Backbone of a one-tonne demolition robot; 150 a year. Datum: track underside, midway between tracks; x forward, y left, z up, mm.
- Slewing ring: axis x 140, seat z 445, bore 266, 16 M12 on 290. Oil swivel inside it, 100 dia.: four M10 on 130.
- Slew motor, from below: x 385, flange z 418, pilot 101.6, two M12 146 apart across.
- Track units: faces y ±184, M16 at x ±125, z 158/208.
- Leg brackets: faces x ±565, M16 at y ±85, z 235/320.
- Trays: M8 at x -470, -125, 125, 497, z 378/400. Belly plates, z 85: same x, y ±172.
- Rear-frame feet, z 428: M8 at x -137/-117, y ±150; x -476/-456, y ±135.
- Motor, 252 dia., with a flange of 300 dia. at x -105, axis z 247, enters from below; terminal box reaches z 452 at x -290. Its cooling air comes in through the rear end.
- Hoses leave through sides, ends and deck.
- On the deck: hose clamps, M6 at x -30, y -145/-91 (this one hangs under it), and x -452, y -107/-53; motor's earth strap, M6 at x -470, y 30; cable ties, M5 at x -48, y ±140.

Ring load: 9.6 kN m, 5 kN down. Wet, dusty sites.

So many faces on one body would make a slow weldment that needs straightening. At 150 a year one pattern and one core pay, so I sand-cast it in ductile iron, open below for the motor.

Walls are 8 mm with 1.2° of draft, and the deck is 10 mm. Track units, brackets and trays seat on pads at least 4 mm proud of the walls, so whole walls needn't be milled. They are thick enough for 23 to 25 mm of M16 thread, and run up to the deck, from where they are fed as they freeze.

The ring's worst screw sees 4 x 9.6 / (16 x 0.29) = 8.3 kN, little for an M12. The hose windows are the weaker place: beside them the walls grow to 18 mm, and the deck under the ring's front to 23 mm. A low spigot centres the ring. A 360 x 260 window in the deck lets the terminal box through.

The part in build123d (millimetres):

```python
"""Chassis."""

import math
from functools import cache
from build123d import *

X, Y, Z = Vector(1, 0, 0), Vector(0, 1, 0), Vector(0, 0, 1)
BOTH = (1, -1)
PITCH = {3: 0.5, 4: 0.7, 5: 0.8, 6: 1, 8: 1.25, 10: 1.5, 12: 1.75, 16: 2, 24: 3}
TAP_DRILL = {3: 2.5, 4: 3.3, 5: 4.2, 6: 5, 8: 6.8, 10: 8.5, 12: 10.2, 16: 14, 24: 21}
CHASSIS_X, CHASSIS_Y, CHASSIS_LOW, DECK = 565, 184, 85, 425
CHASSIS_WALL, DECK_T, PAD_RISE, PAD_T, PAD_LOW, CAST_DRAFT, CAST_STOCK = 8, 10, 4, 24, 125, 1.2, 3
SIDE_PADS = ((-470, 36), (-125, 46), (125, 46), (497, 36))  # place, width; all pads run up to the deck, from where they are fed as they freeze
END_PAD_Y, END_PAD_W, END_BOLT_Z = 85, 44, (235, 320)
END_OPENING, AIR_INLETS, OPENING_R = (0, 279, 76, 108), [(0, z, 116, 28) for z in (146, 186)], 14
SIDE_WINDOWS = {1: [(211, 376, 106, 66), (382, 376, 186, 66)], -1: [(255, 382, 116, 50), (400, 382, 50, 50)]}  # the walls are whole under the rear half of the ring, and stand under its front
DECK_WINDOW, HAND_HOLE = (-430, -70, 260), (458, 536, 200)  # from, to, width
PLINTH_X, PLINTH_TOP, GIRDER_T, GIRDER_LOW = (60, 510), 438, 18, (290, 330)
TRACK_HOSE_WAY = (-346, 170, 76, 60)
BELLY_BOLT_Y = 172
TRAY_BOLT_Z = (378, 400)
SLEW_X = 140
RING_SEAT = 445
MOTOR_SEAT = 418
PILOT_PLAY = 0.1
MODULE = 5
RING_TEETH = 84
PINION_TEETH = 14
PINION_X = SLEW_X + MODULE * (RING_TEETH + PINION_TEETH) / 2
RING_BORE = 266
RING_RACE = 336
INNER_BOLTS = (290, 16, 11.25)
SWIVEL_D, SWIVEL_BOLTS = 100, (130, 4, 45)
SAE_B_PILOT = 101.6
SAE_B_BOLTS = 146
SLEW_SPOT = 179
SUCTION_HOLE = 44
SUCTION_AT = (-55, 386)
FRAME_BOLTS = [(s * 125, z) for s in BOTH for z in (158, 208)]
PANEL_X = -526
TIE_MOUNTS = {"right tray": {(-95, -339): 0, (-62, -232): 90}, "left tray": {(390, 148): -90}, "panel": {(-150, 462): 90, (-130, 715): 0, (130, 715): 0},
              "deck": {(-48, -140): 90, (-48, 140): 90}, "tower": {(70, 35): -90, (130, -100): 180, (130, 100): 0}}  # place: turn
STAY_Y = 150
STAY_SEAT = DECK + 3
STAY_FOOT = (82, 34, 10)
STAY_BOLTS = [(50, 0), (70, 0)]
STAY_FEET = [(x, s * y) for x, y in ((-187, STAY_Y), (PANEL_X, 135)) for s in BOTH]
DECK_EARTH = (-470, 30)
CLAMP_BOLTS = [(0, s * 27) for s in BOTH]
CEILING_CLAMP = (-30, -118)
DECK_CLAMP = (-452, -80)


def polar(radius, angle):
    return radius * math.cos(math.radians(angle)), radius * math.sin(math.radians(angle))


def circle_of(pitch_d, count, first=0, centre=(0, 0)):
    return [tuple(c + p for c, p in zip(centre, polar(pitch_d / 2, first + 360 * k / count))) for k in range(count)]


def on(point, up=Z, x=None):
    """The place at a point whose z points along up."""
    up = Vector(up).normalized()
    x = Vector(x or (Y if abs(up.X) > 0.9 else X))
    return Plane(origin=Vector(point), x_dir=x - up * up.dot(x), z_dir=up).location


def eased(points, radii, closed=True):
    """A wire through points, each corner rounded by its radius."""
    points, ends, edges = [Vector(p) for p in points], [], []
    for k, (p, r) in enumerate(zip(points, radii)):
        a, b = (points[k - 1] - p).normalized(), (points[(k + 1) % len(points)] - p).normalized()
        back = r / math.tan(math.radians(a.get_angle(b)) / 2) if r else 0
        ends.append((p + a * back, p + b * back, -a))
    for k, (start, end, way) in enumerate(ends):
        if radii[k]:
            edges.append(Edge.make_tangent_arc(start, way, end))
        if (closed or k + 1 < len(ends)) and (ends[(k + 1) % len(ends)][0] - end).length > 1e-6:
            edges.append(Edge.make_line(end, ends[(k + 1) % len(ends)][0]))
    return Wire(edges)


def outline(*corners):
    """A face from corners (x, y) or (x, y, radius)."""
    if sum(a[0] * b[1] - a[1] * b[0] for a, b in zip(corners, corners[1:] + corners[:1])) < 0:
        corners = corners[::-1]
    return Face(eased([c[:2] for c in corners], [c[2] if len(c) > 2 else 0 for c in corners]))


def oblong(x0, x1, y0, y1, r=0):
    return outline((x0, y0, r), (x1, y0, r), (x1, y1, r), (x0, y1, r))


def opening(at, z, long, high):
    return oblong(at - long / 2, at + long / 2, z - high / 2, z + high / 2, OPENING_R)


def block(x0, x1, y0, y1, z0, z1, r=0, mode=Mode.ADD):
    """Feature: a block between limits, its upright edges rounded."""
    extrude(Pos(0, 0, min(z0, z1)) * oblong(x0, x1, y0, y1, r), abs(z1 - z0), dir=Z, mode=mode)


def post(d, long, way, *starts, mode=Mode.ADD):
    """Feature: cylinders that run from each start along way."""
    add([Solid.make_cylinder(d / 2, long, Plane(on(p, way))) for p in starts], mode=mode)


def bore(d, deep, way, *mouths):
    post(d, deep, way, *mouths, mode=Mode.SUBTRACT)


def tapped(d, deep, way, *mouths):
    """Feature: blind threads, drilled three pitches deeper."""
    bore(d, deep, way, *mouths)
    bore(TAP_DRILL[d], deep + 3 * PITCH[d], way, *mouths)


def drafted(xs, ys, z0, z1, r, draft=CAST_DRAFT):
    """A block that narrows upward."""
    (x0, x1), (y0, y1), lean = sorted(xs), sorted(ys), (z1 - z0) * math.tan(math.radians(draft))
    return Solid.make_loft([Pos(0, 0, z) * oblong(x0 + g, x1 - g, y0 + g, y1 - g, r).outer_wire() for z, g in ((z0, 0), (z1, lean))], True)


def cone(d, x, z0, z1, draft=3):
    return Solid.make_cone(d / 2, d / 2 - (z1 - z0) * math.tan(math.radians(draft)), z1 - z0, Plane(origin=(x, 0, z0)))


def about(middle, wide):
    return middle - wide / 2, middle + wide / 2


@cache
def chassis_forms(stock=CAST_STOCK):
    """The outside of the chassis as cast, with stock on its pads, seats and lower rim, and the room inside it."""
    x, y, low, ceiling = CHASSIS_X - PAD_RISE, CHASSIS_Y - PAD_RISE, CHASSIS_LOW - stock, DECK - DECK_T
    lean = lambda top: (top - low) * math.tan(math.radians(CAST_DRAFT))
    with BuildPart() as room:
        add(drafted(about(0, 2 * (x - CHASSIS_WALL)), about(0, 2 * (y - CHASSIS_WALL)), low, ceiling, 24))
        fillet(room.edges().group_by(Axis.Z)[-1], 4)
        ribs = [drafted(about(at, wide - 14), (s * (CHASSIS_Y - PAD_T + 2), s * (y + 20)), low, DECK, 6, -CAST_DRAFT) for at, wide in SIDE_PADS for s in BOTH]
        ribs += [drafted((s * (CHASSIS_X - PAD_T + 4), s * (x + 20)), about(t * END_PAD_Y, END_PAD_W - 14), low, DECK, 6, -CAST_DRAFT) for s in BOTH for t in BOTH]
        add(ribs, mode=Mode.SUBTRACT, clean=False)
        (x0, _), (x1, _), (toe, knee) = *SIDE_PADS[2:], GIRDER_LOW
        girder = [(y - lean(toe) - CHASSIS_WALL + 1, toe), (y - lean(knee) - GIRDER_T, knee), (y - lean(DECK) - GIRDER_T, DECK), (y, DECK)]
        extrude([Plane.YZ.offset(x0) * outline(*[(s * a, z) for a, z in girder]) for s in BOTH], x1 - x0, dir=X, mode=Mode.SUBTRACT, clean=False)
    with BuildPart() as casting:
        add(drafted((-x, x), (-y, y), low, DECK, 32))
        fillet(casting.edges().group_by(Axis.Z)[-1], 4)
        pads = [drafted(about(at, wide), (s * (y - 20), s * (CHASSIS_Y + 2 + lean(DECK))), low, DECK, 4) for at, wide in SIDE_PADS for s in BOTH]
        pads += [drafted((s * (x - 20), s * (CHASSIS_X + 2 + lean(DECK))), about(t * END_PAD_Y, END_PAD_W), low, DECK, 4) for s in BOTH for t in BOTH]
        seats = [cone(RING_RACE - 10, SLEW_X, DECK, RING_SEAT + stock) - cone(RING_BORE - 20, SLEW_X, DECK, RING_SEAT + stock, -3),
                 cone(SWIVEL_D + 56, SLEW_X, DECK, RING_SEAT + stock), drafted(PLINTH_X, about(0, 2 * (y - 12)), DECK, PLINTH_TOP, 30, 10)]
        seats += [drafted((a, a + STAY_FOOT[0]), about(b, STAY_FOOT[1]), DECK, STAY_SEAT + stock, 4, 3) for a, b in STAY_FEET]
        for part in pads + seats:
            add(part, clean=False)
        openings = [cone(SWIVEL_D - 10, at, ceiling - 1, RING_SEAT + stock + 1, -3) for at in (SLEW_X, PINION_X)]
        add(openings + [drafted((x0, x1), about(0, wide), ceiling - 1, PLINTH_TOP + 1, 30, -3) for x0, x1, wide in (DECK_WINDOW, HAND_HOLE)], mode=Mode.SUBTRACT, clean=False)
    return casting.part, room.part


@cache
def make_chassis():
    outside, room = chassis_forms()
    with BuildPart() as chassis:
        add(outside, clean=False)
        add(room, mode=Mode.SUBTRACT, clean=False)
        block(*about(0, 2 * CHASSIS_X + 40), *about(0, 2 * CHASSIS_Y + 40), CHASSIS_LOW, RING_SEAT + CAST_STOCK, mode=Mode.INTERSECT)
        with BuildSketch(Plane.XY.offset(RING_SEAT)), Locations((SLEW_X, 0)):  # the seats are faced, but for the spigot that centres the ring
            Circle(RING_RACE / 2)
            Circle((RING_BORE - PILOT_PLAY) / 2, mode=Mode.SUBTRACT)
            Circle(SWIVEL_D)
        extrude(amount=CAST_STOCK, mode=Mode.SUBTRACT)
        with BuildSketch(Plane.XY.offset(PAD_LOW)):  # the pads are faced
            Rectangle(2 * CHASSIS_X + 40, 2 * CHASSIS_Y + 40)
            Rectangle(2 * CHASSIS_X, 2 * CHASSIS_Y, mode=Mode.SUBTRACT)
        extrude(amount=DECK, mode=Mode.SUBTRACT)
        bore(SLEW_SPOT, DECK_T, -Z, (PINION_X, 0, MOTOR_SEAT))
        for x, y in STAY_FEET:
            block(x - 1, x + STAY_FOOT[0] + 1, *about(y, STAY_FOOT[1] + 2), STAY_SEAT, RING_SEAT, mode=Mode.SUBTRACT)
        bore(SWIVEL_D + 0.5, 40, -Z, (SLEW_X, 0, RING_SEAT))
        bore(SAE_B_PILOT + PILOT_PLAY, 40, -Z, (PINION_X, 0, RING_SEAT))
        tapped(12, 34, -Z, *[(*p, RING_SEAT) for p in circle_of(*INNER_BOLTS, (SLEW_X, 0))], *[(PINION_X, s * SAE_B_BOLTS / 2, RING_SEAT) for s in BOTH])
        bore(10, 34, -Z, *[(*p, RING_SEAT) for p in circle_of(*SWIVEL_BOLTS, (SLEW_X, 0))])
        for s in BOTH:
            bore(16, 40, Y * -s, *[(x, s * CHASSIS_Y, z) for x, z in FRAME_BOLTS])
            tapped(8, 16, Y * -s, *[(x, s * CHASSIS_Y, z) for x, _ in SIDE_PADS for z in TRAY_BOLT_Z])
            tapped(8, 16, Z, *[(x, s * BELLY_BOLT_Y, CHASSIS_LOW) for x, _ in SIDE_PADS])
            bore(16, 40, X * -s, *[(s * CHASSIS_X, t * END_PAD_Y, z) for t in BOTH for z in END_BOLT_Z])
            extrude([Plane.YZ.offset(s * CHASSIS_X) * opening(*way) for way in [END_OPENING] + AIR_INLETS * (s < 0)], 30, dir=X * -s, mode=Mode.SUBTRACT)
            extrude([Plane.XZ.offset(-s * CHASSIS_Y) * opening(*way) for way in SIDE_WINDOWS[s] + [TRACK_HOSE_WAY]], 30, dir=Y * -s, mode=Mode.SUBTRACT)
        bore(SUCTION_HOLE, 30, -Y, (SUCTION_AT[0], CHASSIS_Y, SUCTION_AT[1]))
        bore(6, DECK_T, -Z, *raised(around(CEILING_CLAMP, CLAMP_BOLTS) + around(DECK_CLAMP, CLAMP_BOLTS) + [DECK_EARTH], DECK))
        bore(8, STAY_SEAT - DECK + DECK_T, -Z, *raised(stay_bolts(), STAY_SEAT))
        bore(5, DECK_T, -Z, *raised(TIE_MOUNTS["deck"], DECK))
    return chassis.part


def around(centre, spots):
    return [(centre[0] + x, centre[1] + y) for x, y in spots]


def stay_bolts():
    return [p for foot in STAY_FEET for p in around(foot, STAY_BOLTS)]


def raised(spots, z):
    return [(*p, z) for p in spots]


result = make_chassis()
```
